The feed motor of a table tennis ball launcher drives, by a pinion of 18 mm pitch diameter, a gear whose shaft lies 32.1 mm above the motor's own, and this part holds the motor at that distance against up to 0.55 N m. Taking x/y in mm from the motor's axis, the motor is 37 mm round with a 12 mm centring boss 2 mm high and M3 threads on a 15.5 mm radius at 30°, 150° and 270°, while the cabinet offers two 4 mm pegs at ±31/5, of which the one at x 31 is relieved to 3 mm along x so that it only stops the plate from turning, and posts for 3.5 mm tapping screws at ±31/−4 and 0/−32. A wall stands at x −44; the yearly need is 4,000.

Gear distance is what this part is for, so only three holes are precise: 12.03 mm for the motor's boss and 4.03 mm for the two pegs, reamed together in a jig. The screw holes have clearance, 3.4 mm for M3 and 3.9 mm for the tapping screws, and cannot pull the motor off its place.

The rest is a flat blank of 1.9 mm steel DC01, laser cut, tumbled and zinc plated. At this thickness the motor's 2 mm boss fills the whole depth of its hole. At 0.55 N m the teeth push with 0.55 / 0.009 = 61 N along the line of the pegs. Even if the screws gave no grip, the round peg alone would take that with 61 / (4 × 1.9) = 8 MPa.

The outline is 78 × 61 mm. At the sides and the bottom it reaches 8 mm beyond the outer hole centres, and it stays 5 mm from the wall. The lower corners are cut off towards the single bottom screw.

The part in build123d (millimetres):

```python
"""Motor plate."""

from math import cos, radians, sin, tan
from build123d import *

FINE_DRAFT = 0.6
LARGE_CLEAR = 3.9
SHEET = 1.9
CUT = Mode.SUBTRACT
MOTOR_POSTS = [(-31, -4), (31, -4), (0, -32)]
MOTOR_PEGS = [(-31, 5), (31, 5)]
MOTOR_PILOT = 12
PEG_D = 4
MOTOR_SCREWS = [(15.5 * cos(radians(a)), 15.5 * sin(radians(a))) for a in (30, 150, 270)]


def outline(corners, inset=0.0):
    """A polygon through (x, y) or (x, y, corner radius), drawn in by inset."""
    with BuildSketch() as s:
        Polygon(*[c[:2] for c in corners], align=None)
        for x, y, *radius in corners:
            if radius:
                fillet(s.vertices().sort_by_distance((x, y, 0))[0], radius[0])
        if inset:
            offset(amount=-inset, kind=Kind.INTERSECTION)
    return s.sketch


def posts(points, d, root, tip, lean=FINE_DRAFT, mode=Mode.ADD):
    """Drafted round bosses, d across at the tip."""
    with Locations(*[Plane((x, y, root), z_dir=(0, 0, tip - root)) for x, y in points]):
        high, stand = abs(tip - root), (Align.CENTER, Align.CENTER, Align.MIN)
        if lean:
            Cone(d / 2 + high * tan(radians(lean)), d / 2, high, align=stand, mode=mode)
        else:
            Cylinder(d / 2, high, align=stand, mode=mode)


def holes(points, d, start, end):
    posts(points, d, start, end, 0, CUT)


def drill(listed):
    """Jig-drilled holes: at, along, d and depth; a tapped one stands at its major diameter."""
    stand = (Align.CENTER, Align.CENTER, Align.MIN)
    for hole in listed:
        with Locations(Plane(hole["at"], z_dir=hole["along"])):
            Cylinder(hole.get("tap", hole.get("ream", hole["d"])) / 2, hole["depth"], align=stand, mode=CUT)
            if "countersink" in hole:
                Cone(hole["countersink"] / 2, 0, hole["countersink"] / 2, align=stand, mode=CUT)


def hole(at, along, d, depth, **more):
    return {"at": list(at), "along": list(along), "d": d, "depth": depth, **more}


DOWN = (0, 0, -1)
CENTRE = [(0, 0)]
MOTOR_PLATE = [(-39, 21, 4), (-39, -12, 4), (-9, -40, 4), (9, -40, 4), (39, -12, 4), (39, 21, 4)]
MOTOR_PLATE_HOLES = [(MOTOR_SCREWS, 3.4), (MOTOR_POSTS, LARGE_CLEAR)]
MOTOR_PLATE_REAMED = [hole((x, y, SHEET), DOWN, d - 0.2, SHEET + 2, ream=d + 0.03) for points, d in ((CENTRE, MOTOR_PILOT), (MOTOR_PEGS, PEG_D)) for x, y in points]  # they set the gears' distance

with BuildPart() as p:
    extrude(outline(MOTOR_PLATE), SHEET)
    for points, d in MOTOR_PLATE_HOLES:
        holes(points, d, 0, SHEET)
    drill(MOTOR_PLATE_REAMED)

result = p.part
```
